Like the sleeve head of a jacket, this cap covers the shoulder joint of a waiter robot, and carries nothing but the odd knock and splash. Distances run outward from the robot's middle, along the level shoulder axis: the torso's side wall is at about 168 mm and has a 129 mm round hole on that axis; inside it, a 5 mm thick disc, cut to suit the cap, starts at 150 mm and is what the cap is fixed to. A 50 mm square block on the axis ends at 232 mm, with a screw head standing 31 mm off the axis at 213 mm. There too the upper arm, a plastic tube 72 mm across, rises from below and ends 32 mm under the axis. The robot may reach 300 mm from its middle; 300 caps are needed a year.

At 300 a year, a light cover with a double curve is a job for vacuum forming: 4 mm ABS sheet over a simple plug, then routed and painted. The dome has about 43,400 mm² of skin over a mouth of 12,800 mm², so a 240 mm square of sheet stretches about 1.5 times, and its 4 mm comes down to about 2.6 mm on average, near the 2.5 mm drawn.

The cap is a round dome from 148 to 259 mm. Its mouth lies 20 mm inside the torso's wall, so no edge shows, and it is just under 128 mm across there, which clears the 129 mm hole. From the mouth the side closes in by about 3°, so the cap comes off its plug, and then rounds over the end of the block.

The arm enters through a slot in the underside, 74 mm wide, which leaves 1 mm on each side of the tube before paint. A gap of 0.1 mm wouldn't do: paint, about 0.05 mm on each edge of the slot and on each side of the tube, would take up the whole of it. The slot is open toward the mouth, so the cap can be pushed on from outside with the arm already in place. It is then bonded to the disc, and no screw shows.

Between the torso and the tube the slot alone would stay open from below, for at least 9 mm in the middle and 45 mm at its sides. A filler 72 mm wide, cut from a spare dome and hollowed to fit the tube, closes it to 1 mm a side. It is bonded to the disc and the tube before the cap is pushed on. Its two tips beside the tube end bluntly at 202 mm, where they are still 1.6 mm wide, as thinner ones would break; past them the gap is 2.7 mm at most. One spare dome gives four fillers, so 300 caps take 375 domes a year. The model below draws the filler as a piece of its own, and its result is the cap alone.

The model, in build123d:

```python
"""Shoulder cap and its filler. Z runs outward from the robot's middle along the shoulder axis, and X points down."""

import functools
from build123d import *

THIN_WALL = 2.5
BOND = 0.1
ARM_X = 213
CAP_PROFILE = [(64.6, 132), (62.4, 170), (59.6, 204), (55, 228), (43, 245), (24, 256), (0, 259)]  # radius, distance from the robot's middle
CAP_MOUTH = 148
ARM_D = 72
ARM_GAP = 1  # on each side of the arm, before paint
FILLER_W, FILLER_END = 72, 202  # its tips are cut off blunt at this distance from the robot's middle


@functools.cache
def smooth(profile):
    """The curve through a (radius, height) profile; one that ends on the axis is level there."""
    if profile[-1][0]:
        return Edge.make_spline([Vector(p) for p in profile])
    return Edge.make_spline([Vector(p) for p in (*profile, *((-r, z) for r, z in profile[-2::-1]))]).trim(0, 0.5)


def under(curve, t, depth):
    return curve @ t + Vector(0, 0, 1).cross(curve % t) * depth


def turned(profile, depth):
    """The solid that a profile sweeps about Z, depth under its skin."""
    curve, steps = smooth(tuple(profile)), 24
    points = [tuple(under(curve, k / steps, depth))[:2] for k in range(steps + 1)]
    first, last = points[0], (points[-1][0] if profile[-1][0] else 0, points[-1][1])
    skin = Edge.make_spline([Vector(p) for p in (*points[:-1], last)], [curve % 0, curve % 1], parameters=[k / steps for k in range(steps + 1)])
    with BuildPart() as solid:
        with BuildSketch(Plane.XZ):
            with BuildLine():
                add(skin)
                Polyline(*dict.fromkeys([last, (0, last[1]), (0, first[1]), first]))
            make_face()
        revolve(axis=Axis.Z)
    return solid.part


@functools.cache
def dome(depth):
    return turned(CAP_PROFILE, depth)


def keep(x0, x1, y0, y1, z0, z1):
    """Trims the piece that is being built to a box."""
    with Locations(((x0 + x1) / 2, (y0 + y1) / 2, (z0 + z1) / 2)):
        Box(abs(x1 - x0), abs(y1 - y0), abs(z1 - z0), mode=Mode.INTERSECT)


def arm_slot():
    """In the shoulder cap's underside, open toward its mouth."""
    with BuildSketch() as slot:
        with Locations((0, (ARM_X + CAP_MOUTH) / 2)):
            SlotCenterToCenter(ARM_X - CAP_MOUTH, ARM_D + 2 * ARM_GAP, rotation=90)
    return slot.sketch


outer, inner, slot = dome(0), dome(THIN_WALL), arm_slot()
with BuildPart() as filler:  # a piece of its own, which closes the slot between the torso and the arm
    add(outer)
    keep(15, 70, -FILLER_W / 2, FILLER_W / 2, CAP_MOUTH, FILLER_END)
    add(inner, mode=Mode.SUBTRACT)
    with BuildSketch(Plane.YZ.offset(15)):
        with Locations((0, ARM_X)):
            Circle(ARM_D / 2 + BOND)
    extrude(amount=60, mode=Mode.SUBTRACT)

with BuildPart() as cap:
    add(outer)
    keep(-70, 70, -70, 70, CAP_MOUTH, 300)
    add(inner, mode=Mode.SUBTRACT)
    with BuildSketch(Plane.YZ.offset(15)):
        add(slot)
    extrude(amount=60, mode=Mode.SUBTRACT)

result = cap.part
```
